Inside the front of a 400 V breaker box, this piece passes the handle's turn to the breaker's knob, and it must slide off the knob when the cover is lifted. Datum: shaft axis at the cover's front face, z outward. It goes in from behind through a 36 hole and turns in a bore of 15.3 to 15.4 that ends at z = -2 in a 20 mm hub. A 12 x 2 O-ring seals it in that bore between z = 0.5 and 3. Above z = 4.4 the handle's socket is 11.9 round with flats 6.8 apart, up to z = 14.5, and a 2.9 x 9.5 screw has its head at z = 17. The knob is 9 wide with its top at z = -5.8 to -7.8; the breaker's front is at z = -15.8 or lower. Switching takes 1.5 N·m, and 0.5 mm of misalignment is likely. Yearly need is 20,000.

It works next to live parts and carries torque through small sections, so it is moulded in PA6-GF30 V0.

A 34 flange passes the 36 hole and bears on the hub's end when the handle is pulled. Above it, a 15.15 journal runs in the bore with about 0.2 clearance. Its shoulder at z = 0.5 carries the O-ring on a 12 mm shaft. The mould parts at the flange, so no parting line crosses journal or seal seat.

The key has flats 6.6 apart and ends at z = 14.5. Its screw hole is blind and stays separate from the coring below, so water cannot follow the screw inside.

Two jaws 26 long reach down to z = -14.8, 1 mm clear of the breaker. Their 10.4 gap leaves 0.7 on each side of the knob, more than the expected misalignment, and flares to 13.8 at the tips to find the knob as the cover goes on.

The part in build123d (millimetres):

```python
"""Driver. Here z = 0 is the flange's upper face, at z = -2.3 from the cover's front face; DEPTH and OVER_HANDLE count from the wall behind the box."""

from math import radians, tan
from build123d import *

DEPTH = 109
OVER_HANDLE = 129
SHELL_DRAFT, DRAFT, RIB_DRAFT = 1.5, 1, 0.6
PLATE_H = 4
HUB_L = 2
BORE = 15.3
LIFT, PLAY = 0.4, 0.3  # gap over the plate, and running clearance
HANDLE_Z = DEPTH + PLATE_H + LIFT
GRIP_TOP = OVER_HANDLE - HANDLE_Z
HEAD_Z = GRIP_TOP - 3
DRIVER_Z = DEPTH - HUB_L - PLAY
SHAFT_D = 12
FLATS = 6.6
KEY_TOP = OVER_HANDLE - 5.5
SEAL_ROOM = 2.5
SPIGOT_L = 1.4
SHOULDER_Z = HANDLE_Z - SPIGOT_L - SEAL_ROOM
JOURNAL_D, FLANGE_D, FLANGE_T = BORE - 0.15, 34, 3
FORK_GAP, FORK_L, FORK_H, JAW_T = 10.4, 26, 9.5, 3.6  # 8 deep over a knob 9 wide whose top is at z = -6.8 from the cover's front face, give or take 1
PILOT = 2.3
SHORT_SCREW = 9.5


def lean(height, angle=SHELL_DRAFT):
    return height * tan(radians(angle))


def level(z, x=0, y=0):
    return Plane(origin=(x, y, z), x_dir=(1, 0, 0))


def pin(d, tip, root, draft=RIB_DRAFT):
    """A boss or cored hole, d across at its tip and widening toward its root."""
    length = abs(root - tip)
    return Solid.make_cone(d / 2, d / 2 + lean(length, draft), length, Plane((0, 0, tip), z_dir=(0, 0, root - tip)))


def blade(w, h, tip, root, r=0, draft=RIB_DRAFT):
    """A rib or cored pocket, w x h at its tip and widening toward its root."""
    grow = lean(abs(root - tip), draft)
    with BuildPart() as p:
        for z, g in ((tip, 0), (root, grow)):
            with BuildSketch(level(z)):
                if r:
                    RectangleRounded(w + 2 * g, h + 2 * g, r + g)
                else:
                    Rectangle(w + 2 * g, h + 2 * g)
        loft(ruled=True)
    return p.part


def key(play=0):
    """The driver's shaft, round under the seal and with two flats above it; z counts from the handle's underside."""
    top = KEY_TOP - HANDLE_Z
    with BuildPart() as p:
        add(pin(SHAFT_D - 0.3 + play, top, SHOULDER_Z - HANDLE_Z))
        with BuildSketch(Plane.YZ):
            y = (FLATS + play) / 2
            Polygon((y + lean(top, RIB_DRAFT), 2 * play), (SHAFT_D, 2 * play), (SHAFT_D, top), (y, top), align=None)
            mirror(about=Plane.YZ)
        extrude(amount=SHAFT_D, both=True, mode=Mode.SUBTRACT)
    return p.part


with BuildPart() as p:
    add(pin(FLANGE_D, 0, -FLANGE_T, DRAFT))
    add(pin(JOURNAL_D, SHOULDER_Z - DRIVER_Z, 0))
    with Locations((0, 0, HANDLE_Z - DRIVER_Z)):
        add(key())
    with BuildSketch(Plane.YZ):  # jaws with a lead-in
        y, tip = FORK_GAP / 2, -FLANGE_T - FORK_H
        Polygon((y, -FLANGE_T), (y + 0.1, tip + 2.5), (y + 1.7, tip), (y + 2.8, tip), (y + JAW_T, -FLANGE_T), align=None)
        mirror(about=Plane.YZ)
    jaws = extrude(amount=FORK_L, both=True, mode=Mode.PRIVATE)
    add(jaws & blade(FORK_L, FLANGE_D, tip, -FLANGE_T, draft=DRAFT))
    fillet(p.edges().filter_by(GeomType.LINE).filter_by_position(Axis.Z, -FLANGE_T - 0.1, -FLANGE_T + 0.1), 0.6)
    pilot_z = HANDLE_Z + HEAD_Z - SHORT_SCREW - 1 - DRIVER_Z
    add(pin(PILOT, pilot_z, KEY_TOP - DRIVER_Z), mode=Mode.SUBTRACT)
    add(pin(5.5, HANDLE_Z - DRIVER_Z - 2, -FLANGE_T, 7), mode=Mode.SUBTRACT)  # coring

result = p.part
```
